This hollow shaft carries a robot's forearm and turns it about its own axis, with a cable liner 79.6 mm in diameter passing through. Measured back from the forearm's end face, which has a 140 mm recess and twelve M10 threads on a 188 mm circle, it enters a housing at 25 mm and runs in a 160 mm lip seal at 26 to 41 mm, taper roller bearings of 130 mm bore at 45 to 77 mm and 120 mm bore at 411 to 440 mm, a 120 x 150 mm shim, 2 mm thick and chosen for the bearings' preload, at 440 to 442 mm, a shrunk gear wheel of 110 mm bore with a 20 x 12 x 63 mm key at 442 to 523 mm, an M105x2 lock nut 18 mm wide behind it, and a 100 mm lip seal at 583 to 595 mm. It bears 4.5 kN m of steady bending at the front bearing and 3 kN m of twist; the bearings' preload is set from the rear, and 20 are made a year.

Everything but the forearm has to go on from one end, so the diameters step down towards the rear: 160, 130, 120, 110, 105 and 100 mm. The forearm bolts to a 214 mm flange, 22 mm thick, with a 4 mm spigot to centre it. The twelve screws enter from behind, their heads sunk 11 mm.

The liner sets the bore at 80 mm. Just behind the front bearing the section is then 120 x 80 mm, and 4.5 kN m gives 33 MPa, so strength is no worry. I turn it from hollow bar in 42CrMo4, which makes tough threads and seal tracks, and cut all the seats in one chucking so that they run true together.

The front bearing's seat is 0.03 mm oversize for a press fit. The rear one is left at 120.0 mm, so that its ring can slide while the preload is set. The gear's seat is 110.08 mm for the shrink fit. It ends at a shoulder, against which the nut clamps the hub. The keyway's cut starts at a radius of 56 mm and goes 8.5 mm deep, to the key's floor at a radius of 47.5 mm. From the wheel's nominal 55 mm it would start under the seat's 55.04 mm, and leave a skin 0.04 mm thick and 4 mm wide across the keyway.

The part in OpenSCAD (millimetres):

```openscad
// Tube shaft. Its axis is z, with the forearm's end face at z = 255 and the rear toward -z.

$fn = 192;
eps = 0.01;

PRESS = 0.03;
SLIP = 0.14;
CLEAR = 11;  // ISO 273, M10
SINK = 18;  // DIN 974 counterbore, M10
PILOT_H = 4;
HOUSING_FRONT = 230;
HOUSING_FLOOR = -185;
ROLL_COVER_X = -335;
ROLL_WHEEL_BORE = 110;
ROLL_KEY = [20, 12, 63];
ROLL_SHRINK = 0.08;  // the shrunk hub alone carries 5000 N m
ROLL_SHIM = [120.2, 150, 2];  // DIN 988
FRONT_BEARING = [130, 180, 32];  // 32926
FRONT_BEARING_X = 178;
REAR_BEARING = [120, 165, 29];  // 32924
FRONT_SEAL = [160, 190, 15];  // DIN 3760
REAR_SEAL = [100, 125, 12];
SHAFT_BORE = 80;
FOREARM_X = [255, 650];

function ring(d, count, start = 0) =
    [for (k = [0 : count - 1]) d / 2 * [cos(start + 360 * k / count), sin(start + 360 * k / count)]];

SHAFT_SCREWS = ring(188, 12, 15);
NUT_THREAD = 105;
ROLL_SEAT_R = (ROLL_WHEEL_BORE + ROLL_SHRINK) / 2;
ROLL_HUB_X = HOUSING_FLOOR - ROLL_SHIM[2];  // the nut clamps the hub to a shoulder; the shim is chosen for the bearings' preload
SHAFT_REAR = ROLL_COVER_X - 9;
SHAFT_FLANGE = HOUSING_FRONT + 3;
BEARING_SHOULDER = FRONT_BEARING_X + FRONT_BEARING[2];

// (radius, level)
TUBE_SHAFT = [
    [SHAFT_BORE / 2, SHAFT_REAR],
    [48, SHAFT_REAR],
    [REAR_SEAL[0] / 2, SHAFT_REAR + 3],
    [REAR_SEAL[0] / 2, -292],
    [NUT_THREAD / 2, -289],
    [NUT_THREAD / 2, -267],
    [51, -267],
    [51, -261],
    [54, -261],
    [ROLL_SEAT_R, -260],
    [ROLL_SEAT_R, ROLL_HUB_X],
    [59.5, ROLL_HUB_X],
    [REAR_BEARING[0] / 2, ROLL_HUB_X + 0.5],
    [REAR_BEARING[0] / 2, FRONT_BEARING_X - 8],
    [(FRONT_BEARING[0] + PRESS) / 2, FRONT_BEARING_X - 1],
    [(FRONT_BEARING[0] + PRESS) / 2, BEARING_SHOULDER],
    [73, BEARING_SHOULDER],
    [73, BEARING_SHOULDER + 2],
    [78, BEARING_SHOULDER + 2],
    [FRONT_SEAL[0] / 2, BEARING_SHOULDER + 5],
    [FRONT_SEAL[0] / 2, SHAFT_FLANGE],
    [106, SHAFT_FLANGE],
    [107, SHAFT_FLANGE + 1],
    [107, FOREARM_X[0]],
    [70 - SLIP / 2, FOREARM_X[0]],
    [70 - SLIP / 2, FOREARM_X[0] + 3],
    [69, FOREARM_X[0] + PILOT_H],
    [SHAFT_BORE / 2, FOREARM_X[0] + PILOT_H]
];
ROLL_KEY_Z = -222;

module roll_keyway(depth = 7.5, above = 1) {
    // from above the seat, which is oversize for the shrink fit
    translate([ROLL_WHEEL_BORE / 2 - depth, 0, ROLL_KEY_Z])
        rotate([90, 0, 90])
            linear_extrude(depth + above)
                hull()
                    for (s = [-1, 1])
                        translate([0, s * (ROLL_KEY[2] - ROLL_KEY[0]) / 2])
                            circle(d = ROLL_KEY[0]);
}

// Screw hole through the flange, with its head sunk in the rear face
module counterbored(thickness, sunk) {
    translate([0, 0, -eps]) {
        cylinder(d = SINK, h = sunk + eps);
        cylinder(d = CLEAR, h = thickness + 2 * eps);
    }
}

difference() {
    rotate_extrude()
        polygon(TUBE_SHAFT);

    roll_keyway();

    for (at = SHAFT_SCREWS)
        translate([at[0], at[1], SHAFT_FLANGE])
            counterbored(thickness = 22, sunk = 11);
}
```
